Three posts tie the base plate of a wafer-handling robot to the flange by which it hangs in a tool's deck. One design serves all three places; we need 1200 a year.

Heights are from the base plate's top. The flange's underside lies at 293 mm. Guide rods set its place sideways, so the posts mustn't force it. Radii are from the turning axis: a sheet shell of 117.5 mm inner radius slides up round the posts, and the lift carriage passes inside them, reaching out to 95 mm.

The posts stand at 90 (the rear one), 229.5 and 310.5 degrees. Each is screwed on through both plates at a radius of 112 mm, by a 5.5 mm hole in the base and a 6.6 mm hole in the flange. The base also has a 4 mm dowel hole for each post, 110.5 mm out along the post's centre line and 8 mm to its side, anticlockwise seen from above.

The inner face stands at 104.5 mm. On the rear post it carries a vacuum block, on M4 screws at 194 and 206 mm. Cable clips go on at 168, 194, 236 and 258 mm, also with M4. An earth wire ends there too, and its current must reach the base.

Together the posts carry at most the 25 kg robot plus 480 N of peak lift force, in tension. The air is clean, at 15 to 35 °C.

The post has to hold two plates 293 mm apart, in a narrow space, and offer a flat face for clips and a valve block. I use 25 x 12 mm flat bar in 6061-T6 and mill both ends in one set-up, so that they are parallel.

Strength decides little. The load is 25 x 9.8 + 480 = 725 N. The rear post's screw is 112 mm behind the axis and the other two are 85 mm before it, so the rear post takes 85 / (85 + 112) = 43% of a central load, or 313 N. At a cross hole 12 x (25 - 4) = 252 mm² remain, which gives about 1.2 MPa.

The outer corners reach a radius of 117.2 mm, only 0.3 mm inside the shell. On a single screw, a turn of 2 degrees would make them touch. A 4 mm dowel beside the M5 thread in the foot limits the turn, but doesn't prevent that: the screw has 0.25 mm of play in the base's hole, 8.1 mm from the dowel, so the post can still turn by 1.8 degrees about the dowel. Its far corner would then reach 117.8 mm, 0.3 mm too far. So the edge farther from the dowel must be pressed inward while the M5 screw is tightened; both corners then stay at least 0.2 mm clear of the shell. The top has an M6 thread and no dowel, because the guide rods place the flange.

Five M4 holes run through the bar. Every post has all five, so the three are interchangeable. The bar isn't anodised, as it carries the earth.

The part in build123d (millimetres):

```python
"""Post. The origin is the middle of its foot, 110.5 mm from the robot's turning axis; x points outward.

FLANGE_TOP, FLANGE_Z, MANIFOLD_Z and POST_CLIP_Z are heights from the base plate's underside, BASE_T below the foot."""

from build123d import *

PIN_SEAT = {3: 2.98, 4: 3.98}  # reamers for the holes in which dowels stay
FLANGE_T = 19
FLANGE_TOP = 324
FLANGE_Z = FLANGE_TOP - FLANGE_T
BASE_T = 12
POST_R = 112
POST_W, POST_T, POST_FACE, POST_DOWEL, POST_DOWEL_L = 25, 12, 104.5, (110.5, 8), 12
MANIFOLD_Z = 200
MANIFOLD_SCREWS = (6, 18)
POST_CLIP_Z = {"loop": 180, "low": MANIFOLD_Z + MANIFOLD_SCREWS[0], "middle": 248, "high": 270}
UP, DOWN = (0, 0, 1), (0, 0, -1)
ON = (Align.CENTER, Align.CENTER, Align.MIN)


def bore(start, way, d, depth):
    add(Solid.make_cylinder(d / 2, depth, Plane(origin=start, z_dir=way)), mode=Mode.SUBTRACT)


def drill(points, z, d, depth, way=DOWN):
    add([Solid.make_cylinder(d / 2, depth, Plane(origin=(x, y, z), z_dir=way)) for x, y in points], mode=Mode.SUBTRACT)


height, middle = FLANGE_Z - BASE_T, POST_FACE + POST_T / 2
with BuildPart() as post:
    Box(POST_T, POST_W, height, align=ON)
    drill([(POST_R - middle, 0)], height, 6, 16)
    drill([(POST_R - middle, 0)], 0, 5, 13, UP)
    drill([(POST_DOWEL[0] - middle, POST_DOWEL[1])], 0, PIN_SEAT[4], POST_DOWEL_L / 2 + 1, UP)
    for z in {*POST_CLIP_Z.values(), *[MANIFOLD_Z + h for h in MANIFOLD_SCREWS]}:
        bore((-POST_T / 2, 0, z - BASE_T), (1, 0, 0), 4, POST_T)

result = post.part
```
